When our scrubbing robot backs into its dock, it takes in clean water and lets out dirty water. One part should hold both connections at the rear of the floor pan.

Datum: the pan's top, on the centre line, in the plane where the fill valve seats, facing aft.

- Pan: M4 nuts 52 and 100 mm left, 14 mm ahead. It is cut away within 41 mm of the centre line.
- Fill valve: axis 81 mm left and 63.3 mm up, M4 holes 25 mm to each side. The dock's nozzle pushes it forward with 80 N.
- Drain spout: stainless tube, 19 mm outside, 84 mm long. Its lower end is on the centre line, 48 mm behind and 24.3 mm up; it leans 30° forward as it rises.

Near the centre line the squeegee's linkage passes close by, so keep within 3 mm ahead of the datum plane. Dirty water, 2,000 a year.

The valve wants an upright wall and the pan a flat foot, so this starts as an angle: 2.28 mm sheet, 71 mm wide and 79 mm high, with a 24 mm foot. Stainless 304 needs no paint in dirty water and welds to the spout.

The pan is missing under the spout. So the foot stops 42 mm from the centre line, and an arm 30 mm high reaches across from the top of the wall. Its end folds aft into a tab that lies against the tube's side, where it is welded. Both bends come from one laser-cut blank, and in the narrow space the arm takes only its own thickness.

The nozzle's push bends the foot most at its screw holes: 80 N × 63.3 mm = 5.1 N m on 60 × 2.28² / 6 = 52 mm³, about 100 MPa. The steel yields at about 210.

The foot's holes are 5.5 mm for M4 screws, which leaves room to line the valve up before tightening.

The model, in build123d:

```python
"""Dock bracket. Carries the fill valve and the drain spout.

The origin is on the floor under the middle of the robot, +y is ahead and -x is the robot's left; the brief's datum lies at (0, -240, 126.66).
"""

from build123d import *

SIDES = (-1, 1)
SHEET = 2.28
PAN_T = 2.66
CLEAR = {3: 3.4, 4: 4.5, 5: 5.5, 6: 6.6, 10: 10.5}  # clearance holes, ISO 273


def mirrored(*points):
    """Each point on the left, then on the right."""
    return [(side * p[0], *p[1:]) for p in points for side in SIDES]


PAN_Z = 124
PAN_TOP = PAN_Z + PAN_T
FILL = (-81, -280, 190)
VALVE_EARS = mirrored((25, 0))
SPOUT_D = 19.05
DOCK_Y, DOCK_SCREWS = -240, ((-100, -226), (-52, -226))
ADD = Mode.ADD
CUT = Mode.SUBTRACT
AXES = {"X": Vector(1, 0, 0), "Y": Vector(0, 1, 0), "Z": Vector(0, 0, 1)}


def across(axis, at):
    """The sketch plane across an axis: its coordinates are (y, z), (x, z) or (x, y)."""
    return {"X": Plane.YZ.offset(at), "Y": Plane.XZ.offset(-at), "Z": Plane.XY.offset(at)}[axis]


def outline(corners):
    """A polygon; a third number rounds that corner."""
    with BuildSketch() as sketch:
        Polygon(*[c[:2] for c in corners], align=None)
        for u, v, radius in (c for c in corners if len(c) > 2):
            fillet(sketch.vertices().sort_by_distance((u, v, 0))[0], radius)
    return sketch.sketch


def prism(axis, sketch, start, end, mode=ADD):
    extrude(across(axis, start) * sketch, amount=end - start, dir=AXES[axis], mode=mode)


def rounds(axis, d, start, end, points=((0, 0),), mode=ADD, to=None):
    """Cylinders along an axis; with "to", cones that end in that diameter."""
    way, base = AXES[axis] * (end - start), (Align.CENTER, Align.CENTER, Align.MIN)
    with Locations(*[Plane(across(axis, start).from_local_coords(tuple(p)), z_dir=way) for p in points]):
        if to:
            Cone(d / 2, to / 2, way.length, align=base, mode=mode)
        else:
            Cylinder(d / 2, way.length, align=base, mode=mode)


def holes(axis, d, start, end, points=((0, 0),), to=None):
    rounds(axis, d, start, end, points, CUT, to)


def folded(axis, path, t, start, end):
    """Sheet that lies to the left of a path of bends, with an inside radius of one thickness."""
    ways = [(Vector(b) - Vector(a)).normalized() for a, b in zip(path, path[1:])]
    lefts = [Vector(-w.Y, w.X) * t for w in ways]
    near, far = [path[0]], [tuple(Vector(path[0]) + lefts[0])[:2]]
    for k, corner in enumerate(path[1:-1]):
        outside = ways[k].cross(ways[k + 1]).Z > 0
        near.append((*corner, 2 * t if outside else t))
        mitre = (lefts[k] + lefts[k + 1]) / (1 + ways[k].dot(ways[k + 1]))
        far.append((*tuple(Vector(corner) + mitre)[:2], t if outside else 2 * t))
    prism(axis, outline([*near, path[-1], tuple(Vector(path[-1]) + lefts[-1])[:2], *far[::-1]]), start, end)


def around(centres, offsets):
    return [(x + u, y + v) for x, y in centres for u, v in offsets]


side = -SPOUT_D / 2
with BuildPart() as part:
    folded("X", [(DOCK_Y, 206), (DOCK_Y, PAN_TOP), (DOCK_Y + 24, PAN_TOP)], SHEET, -113, -42)
    folded("Z", [(side, DOCK_Y - 30), (side, DOCK_Y + SHEET), (-50, DOCK_Y + SHEET)], SHEET, 176, 206)
    holes("Z", 5.5, PAN_TOP, PAN_TOP + SHEET, DOCK_SCREWS)
    holes("Y", CLEAR[4], DOCK_Y, DOCK_Y + SHEET, around([FILL[::2]], VALVE_EARS))

result = part.part
```
